- The chest and belly of a robot-shaped trolley; it only covers the frame. 200 a year, with little money for tooling.
- Datum: the torso's vertical axis, heights from the floor.
- Below: a base cover ends at 228 mm. Above: a separate collar covers everything over 830 mm, and is cemented to the outside down to 700 mm.
- Sides: two flat panels with inner planes at x ±176. Their outline is a slot with 139 mm end radii, centred at heights 358 and 668. A 2 mm lip bonded inside each panel reaches in to x ±166, under this shell's rims, and bears them when they are pushed.
- Behind: a like shell meets it at the middle plane.
- Fixing: four spacer bars from the frame at x ±52, heights 400 and 640. Two more at x ±52, height 611, hold a card reader. They are cemented inside and must be placed without a jig.
- The reader's nose, 82 × 17 mm, comes through at height 611, up to 189 mm ahead of the axis.
- A name plate goes low on the belly.
- Load: a 50 N push by hand.

With little tooling money at this volume, I vacuum-form it from ABS over one block and rout the edges and opening. The mean wall is 3 mm.

A flat front would drum under a hand, so the shell curves: 400 mm radius across, and 183 mm over the shoulder and under the belly. Between heights 358 and 668 it is straight up and down, and only the curve across and the bars stiffen it. The shoulder's radius also puts the chest 183 mm ahead of the axis, and the reader's nose stands 6 mm proud. The long edges are rounded by 24 mm, so the sheet draws round them easily.

The rims stop 1 mm short of the side panels and the base cover, because formed edges scatter.

The reader's window is 83 × 18 mm, 0.5 mm clear all round. Inside, six pockets 0.8 mm deep are routed to place the bars while the cement sets. The name plate gets a 3 mm recess.

The model, in build123d:

```python
"""Front shell. The origin lies on the torso's axis, 513 mm above the floor; z is up, and the front looks to -y."""

import functools
import math
from build123d import *

WALL = 3  # the shells' mean wall
PANEL_GAP = 1  # between shells that are screwed on one by one: the scatter of two formed rims
BASE_LOW = 104
BASE_HIGH = 124
TORSO_Z, TORSO_SPAN = 513, 310  # middle height, distance between the slot's centres
CROWN_R, BULGE_R, TORSO_HALF = 183, 400, 176
EDGE_HALF, EDGE_R, EDGE_SLOPE = 178, 24, 62  # the rounded edge toward the side panels
TORSO_LOW, TORSO_TOP = BASE_LOW + BASE_HIGH + PANEL_GAP, 830
NAME_RECESS, NAME_Z, NAME_DEEP = (140, 28, 9), 356, 3
CARD_Z = 611
READER_WINDOW = (83, 18, 3.5)
PANEL_R = 139
RAIL_LEVELS = (400, 640)
FRONT_BOSS_X = 52
BOSS_BAR = (15, 20, 3)
BOSS_SOCKET, BOSS_PLAY = 0.8, 0.5  # depth of the routed socket that places a boss, and its room for the cement
LOW = (Align.CENTER, Align.CENTER, Align.MIN)


def sin(degrees):
    return math.sin(math.radians(degrees))


def cos(degrees):
    return math.cos(math.radians(degrees))


def tan(degrees):
    return math.tan(math.radians(degrees))


BAR_SOCKET = (BOSS_BAR[0] + BOSS_PLAY, BOSS_BAR[1] + BOSS_PLAY, BOSS_BAR[2] + BOSS_PLAY / 2)
BOSS_MITRE = math.degrees(math.asin(FRONT_BOSS_X / (BULGE_R - WALL)))
BELLY_Y = CROWN_R - BULGE_R + (BULGE_R - WALL) * cos(BOSS_MITRE) + BOSS_SOCKET / cos(BOSS_MITRE)  # the floor of a socket in the belly
BELLY_SOCKETS = {side: [Plane((side * FRONT_BOSS_X, -BELLY_Y, z - TORSO_Z), x_dir=(cos(BOSS_MITRE), side * sin(BOSS_MITRE), 0), z_dir=(-side * sin(BOSS_MITRE), cos(BOSS_MITRE), 0))
                        for z in (*RAIL_LEVELS, CARD_Z)] for side in (1, -1)}


def round_slot(profile, span=TORSO_SPAN):
    """A profile (x across, y outward) run round a slot, such as the torso's side view."""
    with BuildPart() as body:
        with BuildSketch():
            add(profile)
            mirror(about=Plane.XZ)
        extrude(amount=span / 2, both=True)
        for end in (1, -1):
            with BuildSketch(Plane.XY.offset(end * span / 2)):
                add(profile)
            revolve(axis=Axis((0, 0, end * span / 2), (end, 0, 0)), revolution_arc=180)
    return body.part


@functools.cache
def barrel(inset):
    foot = EDGE_HALF + PANEL_R / tan(EDGE_SLOPE) - inset / sin(EDGE_SLOPE)
    with BuildSketch() as profile:
        with Locations((0, CROWN_R - BULGE_R)):
            Circle(BULGE_R - inset)
        Trapezoid(2 * foot, CROWN_R + 20, EDGE_SLOPE, align=(Align.CENTER, Align.MIN), mode=Mode.INTERSECT)
        fillet(profile.vertices().filter_by_position(Axis.Y, 1, CROWN_R - 20), EDGE_R - inset)
    return round_slot(profile.sketch)


def name_recess(inset):
    """What the name plate's recess takes from the belly."""
    wide, high, corner = NAME_RECESS
    with BuildPart() as recess:
        with BuildSketch(Plane.XZ.offset(CROWN_R - 25)):
            with Locations((0, NAME_Z - TORSO_Z)):
                RectangleRounded(wide + 2 * inset + 8, high + 2 * inset + 8, corner + inset + 2)
        extrude(amount=50)
        with Locations((0, BULGE_R - CROWN_R, 0)):
            Cylinder(BULGE_R - NAME_DEEP - inset, 2 * TORSO_SPAN, mode=Mode.SUBTRACT)
        fillet(recess.faces().sort_by(SortBy.AREA)[-2:].filter_by(GeomType.CYLINDER)[0].edges(), 8 + inset)
    return recess.part


@functools.cache
def front_body(inset):
    with BuildPart() as body:
        add(barrel(inset))
        add(name_recess(inset), mode=Mode.SUBTRACT)
    return body.part


def torso_half(way):
    """The room that the front (-1) or the rear (1) shell keeps of the barrel."""
    with BuildPart() as room:
        with Locations((0, way * (CROWN_R + PANEL_GAP / 2), TORSO_LOW - TORSO_Z)):
            Box(2 * (TORSO_HALF - PANEL_GAP), 2 * CROWN_R, TORSO_TOP - TORSO_LOW, align=LOW)
    return room.part


with BuildPart() as shell:
    add(front_body(0))
    add(front_body(WALL), mode=Mode.SUBTRACT)
    add(torso_half(-1), mode=Mode.INTERSECT)
    with BuildSketch(Plane.XZ):  # the card reader's nose
        with Locations((0, CARD_Z - TORSO_Z)):
            RectangleRounded(*READER_WINDOW)
    extrude(amount=2 * CROWN_R, mode=Mode.SUBTRACT)
    with BuildSketch(*BELLY_SOCKETS[1], *BELLY_SOCKETS[-1]):
        RectangleRounded(*BAR_SOCKET)
    extrude(amount=WALL, mode=Mode.SUBTRACT)

result = shell.part
```
